- Job: the gripping end of a robot's vacuum gripper. It seals on the work, holds it steady with the air path open, and springs back when vented.
- Datum: the fitting's seat, on top of the neck. Depths run down from it.
- Fitting: needs a neck 18 mm across and an 8 mm bore to 13 mm depth. Its collar catches there, in a space 14.5 mm wide, and ends at 13.8 mm. Air passage 4.4 mm.
- Work: dry, smooth and oil-free, flat or convex down to 100 mm radius, slanted up to 10°, at -20 to 150 °C.
- Travel: at least 8 mm.
- Loads at -0.6 bar: 2.6 kg lifted straight with a factor of 2, and a 95 N straight pull before release.
- Room: 40 mm deep, 70 mm across in any state. Mass up to 20 g.
- 50,000 a year, as a cheap spare changed by hand.

Work at 150 °C and a body that must fold and spring back point to silicone, here 60 Shore A, compression moulded in one piece.

- **Throat, 33 mm:** 855 mm² × 0.06 N/mm² = 51.3 N, twice the payload's weight.
- **Lip, 56 mm:** its seal could carry 142 N at most, which leaves room for peeling above 95 N. The 95 N itself needs a pull test.
- **Shoulder:** a wedge, about 7.7 mm deep near the neck and 1.6 mm further out, so that a pull doesn't close it like an umbrella.
- **Returning wall:** 1.4 mm thick, the spring that folds.
- **Support ring:** stops the work after 11 mm. Two slots of 20 mm² each pass more air than the fitting's 15.2 mm², and six low ribs vent the fold.
- **Waist ring:** holds the lip round. Its rim is rounded, because the throat must stretch 71% to leave the mould's core.

The ledge at 13 mm depth holds the collar without glue. The effort to change a cup by hand is to be tested.

The model, in CadQuery:

```python
"""Cup, drawn free and lip down: z runs up its axis from the lip's plane.

The brief's datum, the top of the neck, is at z = HEIGHT; a depth d lies at HEIGHT - d.
"""

import math

import cadquery as cq

HEIGHT = 34
NECK_D = 18
NECK_BLEND = 3
BORE_D = 8
LEAD_IN = 0.3
BORE_LENGTH = 13
RECESS_D = 14.5
SHOULDER_ANGLE = 20
FOLD_D = 59
FOLD_Z = 14.4
FOLD_R = 2.5
SEAM_R = 0.5  # fine parting line round the crest of the fold
SEAM_HEIGHT = 0.05
SHOULDER_WALL = 1.6  # the shoulder's outer part
FOLD_INSIDE_R = 0.8
HUB_Z = 15.5  # the wedge's underside at the support ring
HUB_ANGLE = 23
HUB_BLEND = 4
RETURN_ANGLE = 39
WAIST_R = 1.5
LIP_D = 56
LIP_EDGE = 0.5
LIP_ANGLE = 43
WALL = 1.4  # returning wall
LIP_LAND = 0.6  # flat sealing land
LIP_TAPER = 2.5  # degrees by which the lip thins toward its edge
THROAT_D = 33
THROAT_Z = 7.2  # high enough to stay off the work when the lip lies flat
THROAT_R = 0.7
THROAT_ANGLE = 6  # of each flank
THROAT_BLEND = 3
STROKE = 11
SUPPORT_D = 19.5  # at the ring's face
SUPPORT_DRAFT = 5
SLOT_WIDTH = 5  # air passes here while the work lies on the ring
SLOT_DEPTH = 4
RIB_COUNT = 6  # low radial ribs vent the fold when vacuum draws the roof onto the wall
RIB_CIRCLE_D = 46  # through their middles
RIB_LENGTH = 8
RIB_R = 0.8
RIB_HEIGHT = 0.3
CORNER_R = 0.5
LEDGE_Z = HEIGHT - BORE_LENGTH


def way(angle):
    """The direction that rises outward at this angle, in the half section (radius, height)."""
    return cq.Vector(math.cos(math.radians(angle)), math.sin(math.radians(angle)))


def corner(first, second):
    """Where two flanks of the half section meet; each is a point and an angle."""
    (p, a), (q, b) = first, second
    p, q = cq.Vector(p), cq.Vector(q)
    return p + way(a) * ((q - p).cross(way(b)).z / way(a).cross(way(b)).z)


def upright(diameter):
    return (diameter / 2, 0), 90


def level(height):
    return (0, height), 0


def fold_flank(radius, angle, side):
    """The cone that leaves the fold's round on its upper (1) or lower (-1) side."""
    return cq.Vector(FOLD_D / 2 - FOLD_R, FOLD_Z) + way(angle + 90 * side) * radius, angle


def throat_flank(side):
    """The cone that leaves the throat's round on its upper (1) or lower (-1) side."""
    centre = cq.Vector(THROAT_D / 2 + THROAT_R, THROAT_Z)
    return centre + way(side * (THROAT_ANGLE + 90)) * THROAT_R, side * THROAT_ANGLE


SHOULDER = fold_flank(FOLD_R, -SHOULDER_ANGLE, 1)
ROOF = fold_flank(FOLD_R - SHOULDER_WALL, -SHOULDER_ANGLE, 1)
RETURN_OUTSIDE = fold_flank(FOLD_R, RETURN_ANGLE, -1)
RETURN_INSIDE = fold_flank(FOLD_R - WALL, RETURN_ANGLE, -1)
SUPPORT_SIDE = (SUPPORT_D / 2, STROKE), 90 - SUPPORT_DRAFT
HUB = corner(SUPPORT_SIDE, level(HUB_Z)), HUB_ANGLE
LIP_TOP = (LIP_D / 2, LIP_EDGE), -LIP_ANGLE
LIP_UNDERSIDE = (LIP_D / 2 - LIP_LAND, 0), LIP_TAPER - LIP_ANGLE

# The half section, as corners with their radii: up the outside, then down the inside
corners = [
    ((LIP_D / 2, 0), 0),  # rim
    ((LIP_D / 2, LIP_EDGE), 0),
    (corner(LIP_TOP, RETURN_OUTSIDE), WAIST_R),  # waist
    (corner(RETURN_OUTSIDE, SHOULDER), FOLD_R),  # fold
    (corner(SHOULDER, upright(NECK_D)), NECK_BLEND),  # neck
    ((NECK_D / 2, HEIGHT), 0),
    ((BORE_D / 2 + LEAD_IN, HEIGHT), 0),  # bore
    ((BORE_D / 2, HEIGHT - LEAD_IN), 0),
    ((BORE_D / 2, LEDGE_Z), CORNER_R),  # ledge
    ((RECESS_D / 2, LEDGE_Z), CORNER_R),
    ((RECESS_D / 2, STROKE), CORNER_R),  # support ring
    ((SUPPORT_D / 2, STROKE), CORNER_R),
    (corner(SUPPORT_SIDE, HUB), CORNER_R),  # hub
    (corner(HUB, ROOF), HUB_BLEND),  # roof
    (corner(ROOF, RETURN_INSIDE), FOLD_INSIDE_R),
    (corner(RETURN_INSIDE, throat_flank(1)), THROAT_BLEND),  # throat
    (corner(throat_flank(1), throat_flank(-1)), THROAT_R),
    (corner(throat_flank(-1), LIP_UNDERSIDE), THROAT_BLEND),
    ((LIP_D / 2 - LIP_LAND, 0), 0),  # sealing land
]
rib_centre = corner(upright(RIB_CIRCLE_D), ROOF) + way(90 - SHOULDER_ANGLE) * (RIB_R - RIB_HEIGHT)

# One vent rib: a rod with round ends that lies along the roof, sunk into it
rib_straight = RIB_LENGTH / 2 - RIB_R
rib_bulge = RIB_R * math.sqrt(0.5)
rib = (
    cq.Workplane("XY")
    .moveTo(-RIB_LENGTH / 2, 0)
    .threePointArc((-rib_straight - rib_bulge, rib_bulge), (-rib_straight, RIB_R))
    .lineTo(rib_straight, RIB_R)
    .threePointArc((rib_straight + rib_bulge, rib_bulge), (RIB_LENGTH / 2, 0))
    .close()
    .revolve(360, (0, 0, 0), (1, 0, 0))
    .rotate((0, 0, 0), (0, 1, 0), SHOULDER_ANGLE)
    .translate((rib_centre.x, 0, rib_centre.y))
)

# Neck, shoulder, support ring, bellows and lip
points = [cq.Vector(point).toTuple() for point, _ in corners]
section = cq.Sketch().polygon([*points, points[0]])
for point, (_, radius) in zip(points, corners):
    if radius:
        section.vertices(cq.selectors.NearestToPointSelector(point)).fillet(radius).reset()
cup = cq.Workplane("XZ").placeSketch(section).revolve(360, (0, 0, 0), (0, 1, 0))

# Air slots across the support ring
slots = (
    cq.Workplane("XY", origin=(0, 0, STROKE))
    .box(SLOT_WIDTH, SUPPORT_D + 4 * CORNER_R, 2 * SLOT_DEPTH)
    .edges("|Y")
    .fillet(CORNER_R)
)
cup = cup.cut(slots)

# Vent ribs under the roof
for i in range(RIB_COUNT):
    cup = cup.union(rib.rotate((0, 0, 0), (0, 0, 1), i * 360 / RIB_COUNT))

# Parting line
seam = cq.Solid.makeTorus(
    FOLD_D / 2 + SEAM_HEIGHT - SEAM_R, SEAM_R, cq.Vector(0, 0, FOLD_Z), cq.Vector(0, 0, 1)
)
cup = cup.union(cq.Workplane(obj=seam))

result = cup
```
